Four small motors hang in this part, the top half of a toy quadcopter's body. Sizes in mm from the body's centre; floor z = 0, nose −y.

- Lower shell: seam z = 14.5; hollow flanks R16.4, centred 28.4 out on x and y; tail 20 wide to y = 14.4; half a Ø5.3 lens at y = −14.3; Ø10 cups round the pods' outer sides.
- Motors: Ø6 at (±16.5, ±16.5), front faces z = 19.9, bush Ø2.2; 0.09 N upward and 1 mN·m each; they need cooling air.
- Propellers: hub feet Ø2.6 at z = 20.9, over the motors; blades above z = 22.
- Board: z = 13.6 to 14.4, Ø2.8 holes at (±11.8, ±11.8); Ø1.2 screws rise through them to z = 17.2. Each motor's two leads are soldered into the nearest corner, 2 apart and 19.2 from the centre. A switch hangs under the board's tail.
- Charge socket on the board: 4.25 wide, 5.5 long, 3.5 high, mouth at (2.6, 11.5).
- Barometer foam: 4 square at (6.2, −6.2), top z = 17.55.
- Guard barbs: 1.4 wide, entering each pod's two flanks up to z = 15.6.
- 200,000 yearly, at low cost.

The motors decide this shape. Each sits in a 6.04 mm bore with four crush ribs, 5.85 mm across and 2.6 mm long. They take the torque: 1 mN·m / 3 mm = 0.33 N between them. Thrust goes into a lip 1.1 mm thick over the can.

For air, four grooves 1.8 mm wide run up each bore and break out of the cap as windows. The mould's core forms them by meeting the cavity, so no side core is needed. The shell is injection moulded in ABS, with a 1 mm dome.

At each screw a boss ends in a shoulder on the board's top and a Ø2.6 spigot through its hole. One feature thus clamps and locates the board. The 0.95 mm pilot gives the screw about 2.4 mm of full thread.

A rib round the socket takes the push and side pull of the plug, which would otherwise load the solder. Two crossed ribs carry the foam, and notches in the pods' rims admit the barbs.

The model, in CadQuery:

```python
"""Upper shell."""

from math import radians, sqrt, tan
import cadquery as cq

POD_XY = 16.5
POD_R = POD_XY * sqrt(2)
WALL = 0.9
DRAFT = 1
PLAY = 0.1  # a side, between moulded faces
MOTOR_D = 6
SEAM_Z = 14.5
CROWN_Z, DOME_R, DOME_WALL = 21, 57, 1
WAIST, FLANK_R = 12, 16.4  # the hollow flanks in plan, at the seam
FLANK_AXIS = WAIST + FLANK_R
FLANK_BULGE_R, FLANK_BULGE_Z = 10.6, 11.3  # and their convex section above it
TRAY_Z = 11.8
BOX_W = 20
BOX_REAR = 14.4
TAIL_RISE = 1.8  # lid over the switch
REVEAL_H, REVEAL_DEPTH = 0.25, 0.3  # the open line of the seam, along the flanks and across the lens
LENS_D, LENS_Y, LENS_RIM, LENS_SINK = 5.3, -14.3, 0.6, 0.12
BROW_W, BROW_Y, BROW_H, BROW_CROWN = 7, -12.2, 2.2, 0.5
HOOD_STEP, HOOD_R = 0.4, 17.7  # the lip of the flank over the brow
BARREL_D, SHOULDER_Z = 9.8, 18.3
CAP_D, CAP_Z, CAP_HOLE_D, CAP_DRAFT = 7.8, 21, 3.7, 1
WINDOW_W, WINDOW_R = 1.8, 2.9  # each window notches the cap's top as far in as this radius
LIP_T = 1.1  # over the can
SEAT_D, CRUSH, CRUSH_R, GRIP_L = 6.04, 0.15, 0.15, 2.6  # four thin crush ribs grip the can, so much under its diameter
MOTOR_Z = CAP_Z - LIP_T  # the can's front face bears on the cap's lip
BOARD_T = 0.8
BOARD_Z = 13.6
BOARD_TOP = BOARD_Z + BOARD_T
SCREW_XY = 11.8
SCREW_D = 1.2
SCREW_L = 5
PILOT_D = 0.95
RECESS_H = 0.4
SCREW_Z = TRAY_Z + RECESS_H  # under the screw's head; 2 diameters of full thread grip
PILOT_TOP = SCREW_Z + SCREW_L + 0.5
BOSS_D = 3.6
POST_D = 2.6
SOLDER_W, SOLDER_H = 3.6, 0.7  # room over the two solder joints of each motor's leads
BARO_XY = (6.2, -6.2)
SOCKET_X = 2.6
SOCKET_Y = 11.5
SOCKET_W = 4.25
SOCKET_D = 5.5
SOCKET_H = 3.5
CRADLE_Z = BOARD_TOP + 1.6  # a rib round the socket takes the plug's push and side pull
BARO_FOAM_W = 4
BARO_FOAM_T = 3
FOAM_SEAT_Z = BOARD_TOP + 0.15 + BARO_FOAM_T  # the barometer stands 0.95 high, and squeezes the foam by 27%
TAB_TOP = 15.6


def level(z):
    return cq.Workplane("XY", origin=(0, 0, z))


def upright(y):
    return cq.Workplane("XZ", origin=(0, y, 0))


def lean(height, angle=DRAFT):
    return height * tan(radians(angle))


def at_pods(z=0):
    return level(z).polarArray(POD_R, 45, 360, 4)


def at_screws(z=0):
    return level(z).rarray(2 * SCREW_XY, 2 * SCREW_XY, 2, 2)


def copies(places, part):
    return places.eachpoint(lambda loc: part.val().moved(loc))


def hanging_block(width, depth, z, draft):
    """A block that hangs from the crown and narrows to width x depth at z."""
    drop = CROWN_Z - z
    grow = 2 * lean(drop, draft)
    return level(CROWN_Z).rect(width + grow, depth + grow).extrude(-drop, taper=draft)


def upper_flank(inset):
    """What one hollow flank takes from the dome."""
    centre = FLANK_R + sqrt(FLANK_BULGE_R ** 2 - (SEAM_Z - FLANK_BULGE_Z) ** 2)
    radius, bottom, side = FLANK_BULGE_R - inset, SEAM_Z - 1, centre - 2
    return (
        cq.Workplane("XZ")
        .moveTo(0, bottom)
        .lineTo(centre - sqrt(radius ** 2 - (bottom - FLANK_BULGE_Z) ** 2), bottom)
        .threePointArc(
            (centre - radius / sqrt(2), FLANK_BULGE_Z + radius / sqrt(2)),
            (side, FLANK_BULGE_Z + sqrt(radius ** 2 - (centre - side) ** 2)),
        )
        .lineTo(side, CROWN_Z + 2)
        .lineTo(0, CROWN_Z + 2)
        .close()
        .revolve()
    )


def canopy(inset):
    """The dome with its four flanks; the creases are where they meet."""
    radius, centre_z = DOME_R - inset, CROWN_Z - DOME_R
    dome = (
        cq.Workplane("XZ")
        .moveTo(0, SEAM_Z)
        .lineTo(POD_R, SEAM_Z)
        .lineTo(POD_R, centre_z + sqrt(radius ** 2 - POD_R ** 2))
        .threePointArc(
            (POD_R / 2, centre_z + sqrt(radius ** 2 - (POD_R / 2) ** 2)),
            (0, centre_z + radius),
        )
        .close()
        .revolve()
    )
    return dome.cut(copies(level(0).polarArray(FLANK_AXIS, 0, 360, 4), upper_flank(inset)))


def brow_outline(grow):
    top, half = SEAM_Z + BROW_H + grow, BROW_W / 2 + grow
    top_half = half - lean(BROW_H, 3)
    return (
        upright(BROW_Y)
        .moveTo(-top_half, top)
        .lineTo(-half, SEAM_Z)
        .lineTo(half, SEAM_Z)
        .lineTo(top_half, top)
        .threePointArc((0, top + BROW_CROWN), (-top_half, top))
        .close()
    )


def nose():
    """The dummy lens and its brow, above the seam."""
    barrel = upright(BROW_Y).moveTo(0, SEAM_Z).circle(LENS_D / 2).extrude(BROW_Y - LENS_Y)
    glass = upright(LENS_Y).moveTo(0, SEAM_Z).circle(LENS_D / 2 - LENS_RIM).extrude(-LENS_SINK, taper=55)
    return (
        brow_outline(0)
        .extrude(-2.4)
        .union(barrel)
        .faces("<Y")
        .edges()
        .fillet(0.35)
        .cut(glass)
        .copyWorkplane(level(SEAM_Z))
        .split(keepTop=True)
    )


def hood():
    flank = (
        level(SEAM_Z)
        .moveTo(0, -FLANK_AXIS)
        .circle(HOOD_R - lean(BROW_H, 3))
        .extrude(2 * BROW_H, taper=-3)
    )
    return brow_outline(HOOD_STEP).extrude(-2.8).cut(flank)


def nose_hollow():
    return (
        upright(LENS_Y + LENS_SINK + DOME_WALL)
        .moveTo(0, SEAM_Z)
        .circle(LENS_D / 2 - DOME_WALL)
        .extrude(-3.5)
        .copyWorkplane(level(SEAM_Z))
        .split(keepTop=True)
    )


def upper_pod():
    barrel_top = BARREL_D / 2 - lean(SHOULDER_Z - SEAM_Z, 0.6)
    cap_top = CAP_D / 2 - lean(CAP_Z - SHOULDER_Z, CAP_DRAFT)
    return (
        cq.Workplane("XZ")
        .polyline([(0, SEAM_Z), (BARREL_D / 2, SEAM_Z), (barrel_top, SHOULDER_Z), (CAP_D / 2, SHOULDER_Z),
                   (cap_top, CAP_Z), (0, CAP_Z)])
        .close()
        .revolve()
        .edges("%CIRCLE")
        .filter(lambda e: min(abs(e.radius() - barrel_top), abs(e.radius() - cap_top)) < 1e-6)
        .fillet(0.4)
    )


def upper_pod_bore():
    """The motor's seat. Four grooves run up it and break out of the cap as its windows; a crush rib stands between each two."""
    seat, grip_z = SEAT_D / 2, MOTOR_Z - GRIP_L
    groove_h = CAP_Z - SEAM_Z
    grooves = (
        level(SEAM_Z)
        .rect(WINDOW_W, BARREL_D)
        .extrude(groove_h, taper=0.7)
        .union(level(SEAM_Z).rect(BARREL_D, WINDOW_W).extrude(groove_h, taper=0.7))
        .intersect(level(SEAM_Z).circle(CAP_D / 2 + 0.06).extrude(groove_h, taper=0.7))
        .cut(level(MOTOR_Z).circle(WINDOW_R).extrude(LIP_T, taper=-2))
    )
    solder_l = BARREL_D / 2 + 0.1
    solder = level(SEAM_Z).moveTo(-solder_l / 2, 0).rect(solder_l, SOLDER_W).extrude(SOLDER_H, taper=DRAFT)
    # notches for the guard's barbs
    outer, inner = BARREL_D + 0.4, MOTOR_D + 0.8
    notches = (
        level(SEAM_Z)
        .rarray(1, (outer + inner) / 2, 1, 2)
        .rect(WINDOW_W + 0.1, (outer - inner) / 2)
        .extrude(TAB_TOP - SEAM_Z)
    )
    rib = (
        cq.Workplane("XZ")
        .polyline([(0, grip_z - 0.6), (CRUSH_R / 6, grip_z - 0.6), (CRUSH_R, grip_z), (CRUSH_R, MOTOR_Z), (0, MOTOR_Z)])
        .close()
        .revolve()
    )
    return (
        cq.Workplane("XZ")
        .polyline([(0, SEAM_Z), (seat + 0.35, SEAM_Z), (seat + 0.02, SEAM_Z + 0.5), (seat, grip_z), (seat, MOTOR_Z),
                   (CAP_HOLE_D / 2 + lean(LIP_T, 2), MOTOR_Z), (CAP_HOLE_D / 2, CAP_Z), (0, CAP_Z)])
        .close()
        .revolve()
        .union(grooves)
        .union(solder)
        .union(notches)
        .cut(copies(level(0).polarArray((MOTOR_D - CRUSH) / 2 + CRUSH_R, 45, 360, 4), rib))
    )


def upper_skin():
    half = BOX_W / 2 - 0.3
    tail = (
        cq.Workplane("YZ", origin=(-half, 0, 0))
        .polyline([(WAIST - 1.5, SEAM_Z), (BOX_REAR, SEAM_Z), (BOX_REAR - lean(WALL, 3), SEAM_Z + WALL),
                   (WAIST - 1.5, SEAM_Z + TAIL_RISE)])
        .close()
        .extrude(2 * half)
        .edges(cq.selectors.NearestToPointSelector((0, BOX_REAR, SEAM_Z + WALL)))
        .fillet(0.5)
    )
    return canopy(0).union(tail).union(hood()).union(nose()).union(copies(at_pods(), upper_pod()))


def socket_way(top):
    """The socket's place in its cradle, and the plug's way to it through the tail."""
    return (
        level(SEAM_Z)
        .moveTo(SOCKET_X, SOCKET_Y)
        .rect(SOCKET_W + 2 * PLAY + 0.05, 2 * (SOCKET_D + PLAY) + 0.05)
        .extrude(top - SEAM_Z, taper=0.6)
    )


def reveal():
    """A rebate in the rim of the front and side flanks, and across the lens."""
    lens = (
        level(SEAM_Z)
        .moveTo(0, LENS_Y)
        .rect(LENS_D - 2 * LENS_RIM - 0.5, 2 * (LENS_SINK + REVEAL_DEPTH))
        .extrude(REVEAL_H)
    )
    return (
        level(SEAM_Z)
        .pushPoints([(-FLANK_AXIS, 0), (0, -FLANK_AXIS), (FLANK_AXIS, 0)])
        .circle(FLANK_R + REVEAL_DEPTH)
        .extrude(REVEAL_H)
        .cut(at_pods(SEAM_Z).circle(BARREL_D / 2 + 0.4).extrude(REVEAL_H))
        .cut(level(SEAM_Z).rect(BROW_W + 3, 2 * FLANK_AXIS).extrude(REVEAL_H))
        .intersect(level(SEAM_Z).circle(POD_R - 1).extrude(REVEAL_H))
        .union(lens)
    )


def upper_room():
    """All that is hollow in the upper shell; it is open toward the seam."""
    dome = canopy(DOME_WALL)
    cradle = dome.intersect(socket_way(CROWN_Z))
    cradle_block = hanging_block(
        SOCKET_W + 2 * (PLAY + DOME_WALL), 2 * (SOCKET_D + PLAY + DOME_WALL), CRADLE_Z, 0.6
    ).translate((SOCKET_X, SOCKET_Y, 0))
    room = (
        dome.union(nose_hollow())
        .cut(at_pods(SEAM_Z).circle(BARREL_D / 2).extrude(CROWN_Z - SEAM_Z, taper=-DRAFT))
        .cut(at_screws(SEAM_Z).circle(BOSS_D / 2).extrude(CROWN_Z - SEAM_Z, taper=-DRAFT))
        .cut(cradle_block)
        .union(cradle)
    )
    for angle in (45, -45):  # ribs that carry the barometer's foam
        rib = hanging_block(BARO_FOAM_W, WALL, FOAM_SEAT_Z, DRAFT)
        room = room.cut(rib.rotate((0, 0, 0), (0, 0, 1), angle).translate((*BARO_XY, 0)))
    return room.union(copies(at_pods(), upper_pod_bore()))


def screw_pilot():
    mouth, radius = BOARD_Z + PLAY, PILOT_D / 2
    return (
        cq.Workplane("XZ")
        .polyline([(0, mouth), (SCREW_D / 2 + 0.05, mouth), (radius + 0.01, mouth + 0.15), (radius - 0.01, PILOT_TOP - 0.5),
                   (0.2, PILOT_TOP), (0, PILOT_TOP)])
        .close()
        .revolve()
    )


def board_post():
    """The end of a screw boss: a shoulder for the board, and a spigot through it, 2.2 screw diameters across."""
    tip = BOARD_Z + PLAY
    return (
        cq.Workplane("XZ")
        .polyline([(0, tip), (POST_D / 2 - 0.1, tip), (POST_D / 2, tip + 0.2), (POST_D / 2, BOARD_TOP), (BOSS_D / 2, BOARD_TOP),
                   (BOSS_D / 2, SEAM_Z), (0, SEAM_Z)])
        .close()
        .revolve()
    )


skin, room, post, pilot = upper_skin(), upper_room(), board_post(), screw_pilot()
port, seam = socket_way(BOARD_TOP + SOCKET_H + PLAY), reveal()

result = (
    skin.cut(room)
    .cut(port)
    .cut(seam)
    .union(copies(at_screws(), post))
    .cut(copies(at_screws(), pilot))
)
```
